The airlock of an anaerobic glove box needs a gas-tight top, 50 a year. It lies level between two upright acrylic walls 228 mm apart, and from the inside of an acrylic front panel that leans back 6 degrees to an upright rear plate 313 mm behind it, measured at the airlock's ceiling. Two 4.2 mm cables, from a door magnet in the middle of the front and a sensor 64 mm to one side, leave upward through bought M12 x 1.5 glands with 8 mm long threads; the gas inside may reach 1.3 kPa above the room's.

This is a flat lid whose edges have to seal, so I saw it from 10 mm acrylic sheet and cement it to its acrylic neighbours.

The front edge is sawn at 6 degrees to match the leaning panel: 313 mm long below, 312 mm above. With a square edge the joint would touch along one line and leave a wedge-shaped gap of 1 mm for the cement to fill.

The thickness comes from the glands, whose 8 mm threads are held over their full length. It is ample for the pressure. As a strip across the 228 mm span, bending is 0.0013 x 228² / 8 = 8.4 N mm per mm of length, and 8.4 / (10² / 6) = 0.5 MPa.

The two M12 holes are 40 mm apart, one on the middle line behind the magnet and one toward the sensor. That leaves room for a spanner on each gland.

The model, in FreeCAD:

```python
"""Airlock roof."""

import FreeCAD as App
import Part
from FreeCAD import Vector
from math import cos, radians, tan

FOOT = 5
LEAN = 6
SHELL = 12
WALL = 10
ROOM, MIDDLE = 800, 524  # a chamber's inside width and centre
BAY = MIDDLE - ROOM / 2 - WALL
M12 = 12
LOCK_ROOF = 337
LOCK_BACK = 360
LOCK_GLANDS = [(0, 130), (40, 130)]


def front_y(z, inset=0):
    return (z - FOOT) * tan(radians(LEAN)) + inset / cos(radians(LEAN))


def holes(plate, places, d):
    return plate.cut([Part.makeCylinder(d / 2, WALL + 2, Vector(x, y, -1)) for x, y in places])


def airlock_plate(z):
    """Built with its underside at height 0; z is the underside's height in the glove box, which sets the bevelled front edge.

    y counts from the foot of the leaning front panel's outer face, so the lid's lower front edge lies at y = 47.
    """
    points = [(front_y(z, SHELL), 0), (LOCK_BACK, 0), (LOCK_BACK, WALL), (front_y(z + WALL, SHELL), WALL)]
    profile = Part.makePolygon([Vector(-BAY, y, h) for y, h in points + points[:1]])
    return Part.Face(profile).extrude(Vector(2 * BAY, 0, 0))


roof = airlock_plate(LOCK_ROOF)
roof = holes(roof, LOCK_GLANDS, M12)

result = roof
Part.show(result)
```
